- What it does: a blue see-through cap on top of a toy robot's head. It covers an infrared receiver, which must see a 38 kHz handset from all sides.
- Datum: the tops of four ribs inside the head, on which the piece stands, and the head's upright axis.
- The head's two halves close round it from front and back. Their opening is an oval, 16.2 mm wide and 22.2 from front to back.
- The head's inside surface lies 1.4 mm above the datum at 12.5 mm in front of and behind the axis. Its outside reaches up to 7.5 mm.
- The ribs are 1.2 mm wide, 4.5 mm to each side of the axis, and start 7 mm in front of and behind it.
- A circuit board's tongue, 8 mm wide, stands up inside to 6.3 mm, between 4.4 and 6 mm ahead of the axis. It carries the receiver, whose middle is 4.4 mm above the datum.
- A child may lean on it with 45 N.
- 100,000 a year.

The receiver needs a clear view all round, so the cap has to stand above the head and be hollow. Polycarbonate comes in a translucent blue and is tough enough to lean on. How much infrared that blue passes has to be tried on a sample plaque.

With its middle at 4.4 mm, the receiver lies 3.1 mm below the head's highest point. There the head hides a handset held level with it at the side, and only scattered light comes in. So the board's designer is asked to make the tongue 3.5 mm taller, up to 9.8 mm, and to raise the receiver's middle with it to 7.9, which is 0.4 above the head. The cap is drawn to suit that taller tongue. It brings the robot from 214.3 to 217.8 mm, past the planned 215, and the lead engineer has to allow that.

The tongue itself still hides a handset behind the receiver, since it reaches 1.9 mm above the receiver's middle. So the board's designer is also asked for a second receiver on its other face at the same height, a flat one at most 1.5 mm thick, with the two outputs joined.

The dome is 16 × 22 mm, 0.1 mm clear of the opening all round, and 13.8 high. Its wall is 1.5 mm, which leaves 0.4 mm over the corners of the taller tongue. The sides stay nearly straight up to 11.2 mm, past the head's surface and the tongue, and only then does the top round over.

A flange 1.3 mm thick and 1.5 wide runs round the foot. Caught between the ribs and the head's roof, it needs neither screw nor glue. Under 45 N the four ribs carry it on about 19 mm², which is some 2 N/mm². Two shallow grooves, 0.35 mm deep, decorate the top. The moulding draws straight up, without slides.

The model, in CadQuery:

```python
"""Crown."""

import math
import cadquery as cq

FAR = 40
CROWN_X, CROWN_Y, CROWN_RIM, CROWN_TOP = 8, 11, 42.2, 44.8  # high enough for a receiver that looks out over the head
CROWN_GROOVE_X, CROWN_GROOVE = 3, (0.8, 0.35)
CROWN_FOOT = 31
CROWN_FLANGE = 1.3
CROWN_FLANGE_W = 1.5


def oval_dome(less, foot):
    """The crown's cap, smaller all round by less."""
    rim, rise, x, y = CROWN_RIM - CROWN_FOOT - less, CROWN_TOP - CROWN_RIM, CROWN_X - less, CROWN_Y - less
    half = math.atan2(rise, x - 0.2)  # half the angle of the arc over the top
    radius = (x - 0.2) / math.sin(2 * half)
    middle = (radius * math.sin(half), rim + rise - radius * (1 - math.cos(half)))
    cap = (
        cq.Workplane("XZ")
        .moveTo(0, rim + rise)
        .lineTo(0, foot)
        .lineTo(x, foot)
        .lineTo(x - 0.2, rim)
        .threePointArc(middle, (0, rim + rise))
        .close()
        .revolve(360, (0, 0, 0), (0, 1, 0))
    )
    stretch = cq.Matrix([[1, 0, 0, 0], [0, y / x, 0, 0], [0, 0, 1, 0]])
    return cq.Workplane(obj=cap.val().transformGeometry(stretch))


crown = (
    cq.Workplane("XY")
    .ellipse(CROWN_X + CROWN_FLANGE_W, CROWN_Y + CROWN_FLANGE_W)
    .extrude(CROWN_FLANGE)
    .union(oval_dome(0, 0.5))
    .cut(oval_dome(1.5, -0.5))
)

# grooves over the top, widening upwards
start, end = CROWN_RIM - CROWN_FOOT + 0.1, FAR / 2
low = CROWN_GROOVE[0] / 2
high = low + (end - start) * math.tan(math.radians(5))
groove_floor = oval_dome(-0.3, 0).translate((0, 0, -0.3 - CROWN_GROOVE[1]))
for x in (CROWN_GROOVE_X, -CROWN_GROOVE_X):
    strip = (
        cq.Workplane("XZ")
        .polyline([(x - low, start), (x + low, start), (x + high, end), (x - high, end)])
        .close()
        .extrude(FAR / 2, both=True)
    )
    crown = crown.cut(strip.cut(groove_floor))

result = crown
```
